This housing closes a servo's gear room and mounts the servo. Datum: output axis; z from the lower joint.
- Joint: 64.2 x 34, R5, centred at x 14.8; sealed by the neighbour's cord. M3 cap screws, 6 mm washers: (-13.7, ±13.4), (23.7, ±14), (43.3, ±13.4). Dowels 2 mm, (11, ±13).
- Host: M6 screws at (-23.2, ±10.5), (52.8, ±10.5); seat z 6.6.
- Shaft 8; needle bearing 12 x 8 from z 18.8, 850 N; 12 mm thrust ring below, O-ring 8 x 1 above.
- Horn: hub 12.4 from z 29.7, disc 30 from z 32.6.
- Bushes 8 x 2.9, flanges 9 x 0.4, lower faces z 21.2, x 17.1 (530 N) and 29.85.
- Gears: 27.7 across to z 16.4 on the axis; 20.1 to z 20.7 at x 17.1; 7.4 to z 21 at x 29.85. Bridge to z 8.6: 27.8 wide at x 0.5 to 8.4, 17 wide from there to x 43.8. Two wheels stand out from under it: 23.2 across to z 2.1 at x 16.45; 21.3 to z 5.2 at x 29.85.
- A 3 mm pin, radius 10, top z 20.7, must stop at 95 to 115 degrees each way.
- IP67; 500 yearly.

One piece of 6061-T6, milled from both sides and anodised, keeps the shaft's bearing, both bushes and the mounting face in one part.

The flange is 6 mm thick at its four lugs. Between them it is hollowed to a 1.2 mm web to save mass. Above it the cover is drawn in by 1.2 mm and scalloped at R3.25, which clears the screws' washers.

The four mounting holes are 6.6 mm, which leaves an M6 screw 0.3 mm all round. Holes of 6.2 mm would leave only 0.1 mm, and a normal error in the host's hole pattern would keep the screws out; even the fine clearance size is 6.4. At 6.6 mm there is still 2.2 mm of lug beside the hollow.

Inside, the room narrows in steps as the gears do. The needle bearing presses into an 11.98 mm seat. Next to the 20.1 mm wheel only 0.8 mm of wall remains there, the price of the close axes.

An O-ring groove 9.7 mm across squeezes the 1 mm ring to about 0.86 mm on the shaft. Over it a 13.4 mm well takes the horn's hub.

The pin runs in a half-circle track 6.4 mm wide at radius 10.5, whose ends stop it at 99 degrees.

CAD program (build123d, mm):

```python
"""Upper case, built from its lower joint at z = 0. The heights listed below count from the servo's bottom face, 48.3 lower; z() converts them."""

from functools import cache
from math import radians, tan
from build123d import *

BODY_L, BODY_W, BODY_R = 64.2, 34, 5
CENTRE_X = 14.8
COVER_L, COVER_CHAMFER = 61.8, 0.4  # set in alike all round, so 31.6 wide
SCALLOP_R, SCALLOP_BLEND = 3.25, 3
DECK_Z = 48.3
FLANGE_Z, FLANGE_T, TOP_Z = 54.9, 6, 73.7
FLANGE_TOP = FLANGE_Z + FLANGE_T
FLANGE_L, FLANGE_R = 88, 5.5
MOUNT_L, MOUNT_W, MOUNT_D = 76, 21, 6.6  # medium clearance for M6
WEB_T, RELIEF_W, RELIEF_R = 1.2, 10, 2
STEP_D, STEP_Z, BOSS_D, BOSS_Z, BOSS_BLEND = 20, 76, 16.6, 80.5, 0.2
EDGE_BREAK, LEAD_IN, SEAM_CHAMFER = 0.2, 0.3, 0.15
END_X = CENTRE_X - BODY_L / 2
CORNER_INSET, MID_SCREW_X, MID_SCREW_Y, CASE_HOLE_D = 3.6, 23.7, 14, 3.2
MOUNT_HOLES = [(CENTRE_X + end * MOUNT_L / 2, side * MOUNT_W / 2) for end in (-1, 1) for side in (-1, 1)]
CASE_SCREWS = [(x, side * y) for x, y in ((END_X + CORNER_INSET, BODY_W / 2 - CORNER_INSET), (MID_SCREW_X, MID_SCREW_Y),
                                          (END_X + BODY_L - CORNER_INSET, BODY_W / 2 - CORNER_INSET)) for side in (-1, 1)]
WALL = 2.7
POCKET_R = 3.2
RIM_BOSS_R = 3.9
COVER_BOSS_R = 4.6
DOWEL_BOSS_R = 2.1
DOWEL_L = 5
DOWEL_SLIP_D = 2.03
PRESS = 0.02
CASE_DOWELS = [(11, side * 13) for side in (-1, 1)]
DOWEL_SLIP = (DOWEL_SLIP_D, DOWEL_L / 2 + 0.3, 1.8, DOWEL_L / 2 + 0.9, 180)
CLOSE_BACKLASH = 0.01
SECOND_PINION, THIRD_WHEEL = (0.5, 12, 0.4, CLOSE_BACKLASH), (0.5, 39, -0.4, CLOSE_BACKLASH)
THIRD_PINION, OUTPUT_WHEEL = (0.6, 12, 0.4, CLOSE_BACKLASH), (0.6, 45, -0.4, CLOSE_BACKLASH)
THIRD_X = THIRD_PINION[0] * (THIRD_PINION[1] + OUTPUT_WHEEL[1]) / 2
SECOND_X = THIRD_X + SECOND_PINION[0] * (SECOND_PINION[1] + THIRD_WHEEL[1]) / 2
FIRST_FACE, SECOND_FACE, THIRD_FACE, OUTPUT_FACE = 1.8, 2.8, 4, 7.1
END_FLOAT = 0.1
GEAR_GAP = 0.3
SLEEVE_FLANGE_T = 0.3
FIRST_L = FIRST_FACE + GEAR_GAP + SECOND_FACE
FIRST_HUB_H = 0.4
BRIDGE_T = 3
BRIDGE_GAP = SLEEVE_FLANGE_T + FIRST_L + FIRST_HUB_H
BRIDGE_H = BRIDGE_GAP + BRIDGE_T
BUSH_D = 8
BUSH_FLANGE_T = 0.4
PINION_Z, PINION_L = DECK_Z + BRIDGE_H + BUSH_FLANGE_T, OUTPUT_FACE + THIRD_FACE + 3 * GEAR_GAP
GEAR_TOP = PINION_Z + PINION_L
ROOF_Z = GEAR_TOP + 2 * END_FLOAT + BUSH_FLANGE_T
BUSH_AXES = [(SECOND_X, 0), (THIRD_X, 0)]
NEEDLE_D = 12
NEEDLE_W = 8
NEEDLE_Z = 67.1
NEEDLE_SEAT_D = NEEDLE_D - PRESS
SHAFT_HOLE_D = 8.2
STOP_TRACK_R = 10.5
O_RING_Z, O_RING_GROOVE_D, O_RING_GROOVE_W = 75.7, 9.7, 1.3
LOW_ROOM_Z, MID_ROOM_Z, THIRD_ROOM_R, END_ROOM_X, END_ROOM_W = 59.5, 65.3, 10.3, 22, 17.6
HUB_ROOM_D = 13.4
HUB_ROOM_Z = 77.8
UP = (Align.CENTER, Align.CENTER, Align.MIN)
DOWN = (Align.CENTER, Align.CENTER, Align.MAX)


def level(z):
    return Plane.XY.offset(z)


def from_above(points, z):
    return [Pos(x, y, z) for x, y in points]


def from_below(points, z):
    return [Pos(x, y, z) * Rot(180, 0, 0) for x, y in points]


def rim(part, z):
    """The outer edges of the flat faces at that height."""
    faces = part.faces().filter_by(Plane.XY).filter_by_position(Axis.Z, z - 0.001, z + 0.001)
    return [edge for face in faces for edge in face.outer_wire().edges()]


def root(part, z):
    """The edge at the foot of a round that stands on, or hangs from, the flat face at that height."""
    circles = part.edges().filter_by(GeomType.CIRCLE).filter_by(lambda edge: edge.is_closed)
    return circles.filter_by_position(Axis.Z, z - 0.001, z + 0.001).sort_by(SortBy.RADIUS)[0]


def half_section(points):
    """A section of (radius, height) corners, to be turned about z."""
    with BuildSketch(Plane.XZ) as section:
        Polygon(*points, align=None)
    return section.sketch


def blind_hole(d, depth, core_d, core_depth, point, lead=EDGE_BREAK):
    """The room of a tapped or reamed hole, with its lead-in and the drilled end below it."""
    tip = core_depth + (core_d / 2 / tan(radians(point / 2)) if point < 180 else 0)
    with BuildPart() as hole:
        revolve(half_section([(0, 0), (0, -tip), (core_d / 2, -core_depth), (core_d / 2, -depth), (d / 2, -depth), (d / 2, -lead), (d / 2 + lead, 0)]), Axis.Z)
    return hole.part


def seat(d, depth, lead=LEAD_IN):
    """The room of a flat-bottomed bore with its lead-in."""
    with BuildPart() as bore:
        revolve(half_section([(0, 0), (0, -depth), (d / 2, -depth), (d / 2, -lead), (d / 2 + lead, 0)]), Axis.Z)
    return bore.part


@cache
def rounded_plan(length, width, radius, x=CENTRE_X):
    with BuildSketch() as plan:
        with Locations((x, 0)):
            RectangleRounded(length, width, radius)
    return plan.sketch


@cache
def notched_plan(inset, screw_r, blend, dowel_r=0):
    """The body's outline drawn in by inset, passing inside the six screws and, if asked, the dowels."""
    with BuildSketch() as plan:
        with Locations((CENTRE_X, 0)):
            RectangleRounded(BODY_L - 2 * inset, BODY_W - 2 * inset, 1)
        with Locations(*CASE_SCREWS):
            Circle(screw_r, mode=Mode.SUBTRACT)
        if dowel_r:
            with Locations(*CASE_DOWELS):
                Circle(dowel_r, mode=Mode.SUBTRACT)
        fillet([v for edge in plan.edges().filter_by(GeomType.LINE) for v in edge.vertices()], blend)
    return plan.sketch


def body_plan():
    return rounded_plan(BODY_L, BODY_W, BODY_R)


def flange_plan():
    return rounded_plan(FLANGE_L, BODY_W, FLANGE_R)


def cover_plan():
    return notched_plan((BODY_L - COVER_L) / 2, SCALLOP_R, SCALLOP_BLEND)


def low_room_plan():
    return notched_plan(WALL, RIM_BOSS_R, POCKET_R, DOWEL_BOSS_R)


def room_plan():
    return notched_plan(WALL, COVER_BOSS_R, POCKET_R, DOWEL_BOSS_R)


@cache
def lug_plan():
    """The flange's underside: four lugs, hollowed between them back to the body."""
    with BuildSketch() as plan:
        with Locations((CENTRE_X, 0)):
            Rectangle(FLANGE_L, BODY_W)
            with GridLocations(FLANGE_L, 0, 2, 1):
                Rectangle(FLANGE_L - BODY_L, RELIEF_W, mode=Mode.SUBTRACT)
        fillet([v for v in plan.vertices() if abs(v.X - CENTRE_X) < BODY_L / 2 + 1], RELIEF_R)
        fillet([v for v in plan.vertices() if abs(v.X - CENTRE_X) > FLANGE_L / 2 - 1], FLANGE_R)
    return plan.sketch


def stop_track_line():
    return Edge.make_circle(STOP_TRACK_R, start_angle=90, end_angle=270)


@cache
def stop_track_plan():
    """The stop pin's track, whose ends are the hard stops."""
    with BuildSketch() as plan:
        SlotArc(stop_track_line(), 2 * POCKET_R)
    return plan.sketch


@cache
def top_room_plan():
    """The room of the third wheel and the second pinion."""
    with BuildSketch() as plan:
        with Locations((THIRD_X, 0)):
            Circle(THIRD_ROOM_R)
        end = END_X + BODY_L - WALL
        with Locations(((END_ROOM_X + end) / 2, 0)):
            RectangleRounded(end - END_ROOM_X, END_ROOM_W, POCKET_R)
    return plan.sketch


def z(height):
    return height - DECK_Z

with BuildPart() as case:
    extrude(body_plan(), z(FLANGE_Z))
    chamfer(rim(case.part, 0), SEAM_CHAMFER)
    extrude(level(z(FLANGE_Z)) * lug_plan(), FLANGE_T - WEB_T)
    extrude(level(z(FLANGE_TOP - WEB_T)) * flange_plan(), WEB_T)
    chamfer(rim(case.part, z(FLANGE_TOP)), EDGE_BREAK)
    extrude(level(z(FLANGE_TOP)) * cover_plan(), TOP_Z - FLANGE_TOP)
    chamfer(rim(case.part, z(TOP_Z)), COVER_CHAMFER)
    for d, foot, top, edge in ((STEP_D, TOP_Z, STEP_Z, EDGE_BREAK), (BOSS_D, STEP_Z, BOSS_Z, COVER_CHAMFER)):
        with Locations((0, 0, z(foot))):
            Cylinder(d / 2, top - foot, align=UP)
        chamfer(rim(case.part, z(top)), edge)
        fillet(root(case.part, z(foot)), BOSS_BLEND)
    with Locations(*from_above(MOUNT_HOLES, z(FLANGE_TOP))):
        CounterSinkHole(MOUNT_D / 2, MOUNT_D / 2 + EDGE_BREAK / 2, FLANGE_T, 90)
    with Locations(*from_above(CASE_SCREWS, z(FLANGE_TOP))):
        Cylinder(CASE_HOLE_D / 2, z(FLANGE_TOP), align=DOWN, mode=Mode.SUBTRACT)
    # Gear room, stop track, bearing seat, shaft seal and bush seats
    for plan, top in ((low_room_plan(), LOW_ROOM_Z), (room_plan(), MID_ROOM_Z), (top_room_plan(), ROOF_Z), (stop_track_plan(), ROOF_Z)):
        extrude(plan, z(top), dir=(0, 0, 1), mode=Mode.SUBTRACT)
    with Locations(*from_below([(0, 0)], z(MID_ROOM_Z))):
        add(seat(NEEDLE_SEAT_D, NEEDLE_Z + NEEDLE_W - MID_ROOM_Z), mode=Mode.SUBTRACT)
    Cylinder(SHAFT_HOLE_D / 2, z(BOSS_Z), align=UP, mode=Mode.SUBTRACT)
    with Locations((0, 0, z(O_RING_Z))):
        Cylinder(O_RING_GROOVE_D / 2, O_RING_GROOVE_W, align=UP, mode=Mode.SUBTRACT)
    with Locations((0, 0, z(BOSS_Z))):
        add(seat(HUB_ROOM_D, BOSS_Z - HUB_ROOM_Z, EDGE_BREAK), mode=Mode.SUBTRACT)
    with Locations(*from_below(BUSH_AXES, z(ROOF_Z))):
        add(seat(BUSH_D, BRIDGE_T, EDGE_BREAK), mode=Mode.SUBTRACT)
    with Locations(*from_below(CASE_DOWELS, 0)):
        add(blind_hole(*DOWEL_SLIP), mode=Mode.SUBTRACT)

result = case.part
```
